- Backs two urethane stop pads, one on each side of a cast lug on a robot's lower arm. The pads end the travel of a joint.
- Lug: 44 mm wide between the pads, 48 mm high, with 3 mm rounded edges. It is free for 60 mm from its end and then joins a web on its underside.
- One M10 thread runs through the lug from side to side, at mid-height and 28 mm from its end. Each pad's screw enters it.
- Pads: 56 mm across, so they overhang the lug above and below.
- A stop presses one pad with up to 56 kN.
- Clean-room air.
- Two per robot, 600 a year.

Each pad is 8 mm taller than the lug, so its rim needs a seat that the lug doesn't give. A loose washer plate would do that but could turn on its single screw. One U of 3 mm sheet, wrapped round the lug, cannot turn. It gives both seats, but for the lowest 7 mm of each pad's rim, where the sheet bends away.

The legs stand 46 mm apart inside and reach 28 mm above the screws, level with the pads' top edge. The strap is 56 mm wide, the pads' full width, and ends 4 mm short of the web, so that it can slide on from the lug's free end. Its inner bend radius of 3 mm matches the lug's edges.

Legs 44 mm apart would have no play: a cast lug can come out 1 mm wider than its 44 mm, before paint, and many straps wouldn't go on. Hence the 46 mm; the pads' screws draw the legs in against the lug. The lug's underside can lie 1 mm low too, where a round 11 mm hole would give an M10 screw only 0.5 mm, so the holes are upright slots, 11 mm wide and 14 mm high, which give it 2 mm up and down.

The 56 kN passes through the sheet where it lies flat on the lug, about 2,000 mm²: 56,000 / 2,000 = 28 MPa, little for DC01. Each leg has one slot. The blank is laser-cut, bent twice and painted yellow.

The model, in build123d:

```python
"""Pad strap."""

from typing import NamedTuple
from build123d import *

X = Vector(1, 0, 0)
Y = Vector(0, 1, 0)
Z = Vector(0, 0, 1)
CUT = Mode.SUBTRACT
CLEARANCE = {3: 3.4, 4: 4.5, 5: 5.5, 6: 6.6, 8: 9, 10: 11, 12: 13.5, 16: 17.5, 20: 22}


def on(at, out, x=None):
    return Plane(at, x_dir=x or (Y if abs(out.X) > 0.9 else X), z_dir=out)


LUG_W = 44
LUG_H = 48
PAD_D = 56
STRAP_T = 3
STRAP_W = 56
STRAP_GAP = LUG_W + 2  # between the legs, for the cast lug's scatter and paint; the pads' screws draw them in
SLOT_H = 14  # for a lug whose underside lies low


class Fold(NamedTuple):
    """A bent sheet: the corners of its middle line in a plane, and its length along the plane's normal."""

    at: Plane
    line: list
    length: float


SHEET_T, BEND_R = STRAP_T, 3
MID = SHEET_T / 2
STRAP_FOLD = Fold(on((0, STRAP_W / 2, 0), -Y), [(side * (STRAP_GAP / 2 + MID), z) for side in (-1, 1) for z in (PAD_D / 2, -LUG_H / 2 - MID)[::-side]], STRAP_W)
SLOT_FACES = [on((side * (STRAP_GAP / 2 + SHEET_T), 0, 0), side * X, Z) for side in (-1, 1)]


def oval(length, width, at, z0, z1, mode=Mode.ADD):
    with BuildSketch(at.offset(z0)) as sketch:
        SlotOverall(length, width)
    extrude(sketch.sketch, z1 - z0, mode=mode)


def channel(fold):
    with BuildSketch(fold.at) as section:
        with BuildLine():
            FilletPolyline(*fold.line, radius=BEND_R + SHEET_T / 2)
        trace(line_width=SHEET_T)
    extrude(section.sketch, fold.length, dir=fold.at.z_dir)


with BuildPart() as strap:
    channel(STRAP_FOLD)
    for face in SLOT_FACES:
        oval(SLOT_H, CLEARANCE[10], face, -SHEET_T - 1, 1, CUT)

result = strap.part
```
